Hoses and cables for the moving hob head of a gear hobbing machine come in under the enclosure's roof and hang down to the head in a loop. They need something overhead to be tied to.

Each machine gets two such supports, so 120 a year. Each spans the 1,546 mm between the front and rear top rails of the steel frame. These rails are 40 mm high, with flat faces toward each other.

The bundles are up to 34 mm thick and are held by ordinary cable ties, below the support or beside it. Where they are tied is settled only when the lines are laid. The head pulls on the bundles as it travels, so no edge may chafe them. Allow 100 N at mid-span for weight and pull together.

A plain round bar does all of this. A cable tie can go round it anywhere along its length, so no holes have to be planned, and it has no edge to wear a hose that moves.

I take S235 bar of 16 mm, sawn to 1,546 mm and welded to the frame's rails at both ends. With the ends held, 100 N in the middle gives 100 x 1,546 / 8 / 402 mm³ = 48 MPa. It sags 100 x 1,546³ / (192 x 210,000 x 3,217) = 2.8 mm, which does not matter for hoses.

A 10 mm bar would be lighter, but its stiffness falls with the fourth power of the diameter. It would sag 6.6 times as far, about 19 mm, and move with every stroke of the head.

The part in build123d (millimetres):

```python
"""Hose rail."""

from functools import cache
from build123d import *

RIGHT = (1, 0, 0)
REAR = (0, 1, 0)
UP = (0, 0, 1)
BOTH = (-1, 1)
ON_BASE = (Align.CENTER, Align.CENTER, Align.MIN)
Y0 = -690
Y1 = 980
SHEET = 2  # guards and cabinet; the inside bend radius is one thickness


def at(point, way=UP, x=None):
    """A place whose z runs along way."""
    return Plane(point, x or (REAR if way[0] in BOTH else RIGHT), way).location


def inset(pair, by):
    return pair[0] + by, pair[1] - by


def rod(starts, way, d, length, mode=Mode.ADD):
    """A cylinder from one point, or from each of a list of points."""
    with Locations(*[at(p, way) for p in (starts if isinstance(starts, list) else [starts])]):
        Cylinder(d / 2, length, align=ON_BASE, mode=mode)


FRAME_Y = inset((Y0, Y1), SHEET)
TUBE = 60
BETWEEN_Y = inset(FRAME_Y, TUBE)
HOSE_RAIL_D = 16


@cache
def make_hose_rail():
    with BuildPart() as rail:
        rod((0, BETWEEN_Y[0], 0), REAR, HOSE_RAIL_D, BETWEEN_Y[1] - BETWEEN_Y[0])
    return rail.part


result = make_hose_rail()
```
